A floor robot nudges skirting boards and chair legs with the lower edge of its bumper. This part keeps the hard bumper from marking them.

- The bumper's face is round, radius 174.3 mm at its lower edge, 13 mm above the floor, and leans out by 0.6° going up. Its wall is 2.8 mm thick.
- Five holes of 2.5 mm go through the wall, all parallel to the driving direction, 18.8 mm above the floor and 0, ±64 and ±100 mm from the centre line.
- Protect at least 135 mm to each side of the centre line. A sensor window begins 31 mm above the floor.
- Stand out no more than 2 mm.
- Knocks: 3.5 kg at 0.3 m/s, about 0.16 J.
- Fit without glue or tools.
- 100,000 a year.

The surface must be soft and the fixing quick, so strip and pegs are one TPE moulding. The strip follows the bumper's curve and lean. It is 1.6 mm thick and 8.5 mm high, with its upper edge bevelled by 0.8 mm and its ends cut off aslant at the top. It reaches 141.5 mm to each side.

Five pegs of 2.55 mm fill the 2.5 mm holes. The outer four go right through the wall and end in barbs 3.2 mm across, which squeeze through and spread behind it. The middle peg is plain, ends inside the wall and only locates.

All pegs point along the driving direction, as the holes do. The strip can therefore be pushed on in one straight movement, and the mould opens along the same line without slides.

The part in build123d (millimetres):

```python
"""Rub strip."""

import math
from build123d import *

DRAFT = 0.6
BODY_R, SKIRT_Z, RIM_Z, BUMPER_WALL = 175, 13, 80, 2.8
STRIP_TOP, STRIP_HALF, STRIP_T, STRIP_PEGS, STRIP_PEG_Z = 21.5, 141.5, 1.6, (-100, -64, 0, 64, 100), 18.8


def circle(d, at=(0, 0)):
    return Face(Wire.make_circle(d / 2, Plane((*at, 0))))


def upward(face):
    return face if face.normal_at().Z > 0 else -face


def polygon(points, r=0):
    area = sum(a[0] * b[1] - b[0] * a[1] for a, b in zip(points, [*points[1:], points[0]]))
    face = Face(Wire.make_polygon(points if area > 0 else points[::-1]))
    return face.fillet_2d(r, face.vertices()) if r else face


ALONG_X = Plane((0, 0, 0), (0, 1, 0), (1, 0, 0))  # sketch in y and z, height along +x


def prisms(sketch, start, end, taper=DRAFT, on=Plane.XY):
    """Extrusions that have the sketch's size at start and narrow toward end."""
    solids = []
    for face in sketch if isinstance(sketch, list) else [sketch]:
        solid = Solid.extrude(upward(face).moved(Pos(0, 0, start)), (0, 0, end - start))
        if taper:
            walls = [f for f in solid.faces() if abs(f.normal_at().Z) < 0.5]
            solid = solid.draft(walls, Plane((0, 0, start), z_dir=(0, 0, end - start)), taper)
        solids.append(solid.moved(on.location))
    return solids


def pad(sketch, start, end, taper=DRAFT, on=Plane.XY):
    add(prisms(sketch, start, end, taper, on))


def turned(profile, at=(0, 0)):
    """A profile of radii and heights, revolved."""
    return Solid.revolve(Face(Wire.make_polygon([(r, 0, z) for r, z in profile])), 360, Axis.Z).moved(Pos(*at))


def lean(height):
    return height * math.tan(math.radians(DRAFT))


def skin(z):
    """The bumper's outer radius at that height."""
    return BODY_R - lean(RIM_Z - z)


with BuildPart() as strip:
    outline = [(STRIP_HALF, SKIRT_Z), (STRIP_HALF, SKIRT_Z + 3), (STRIP_HALF - 5, STRIP_TOP)]
    pad(polygon([*outline, *((-y, z) for y, z in outline[::-1])]), -180, -90, 0, ALONG_X)
    add(turned([(skin(z) + out, z) for out, z in ((0.02, SKIRT_Z), (STRIP_T, SKIRT_Z), (STRIP_T, STRIP_TOP - 0.8),
                                                  (STRIP_T - 0.8, STRIP_TOP), (0.02, STRIP_TOP))]), mode=Mode.INTERSECT)
    for y in STRIP_PEGS:  # pegs with barbs behind the wall, the middle one plain
        x, back = -math.sqrt(skin(STRIP_PEG_Z) ** 2 - y ** 2), -math.sqrt((skin(STRIP_PEG_Z) - BUMPER_WALL) ** 2 - (abs(y) + 1.6) ** 2)
        pad(circle(2.55, (y, STRIP_PEG_Z)), x - 1, back if y else back - 0.5, 0, ALONG_X)
        if y:
            pad(circle(3.2, (y, STRIP_PEG_Z)), back, back + 1.4, 25, ALONG_X)

result = strip.part
```
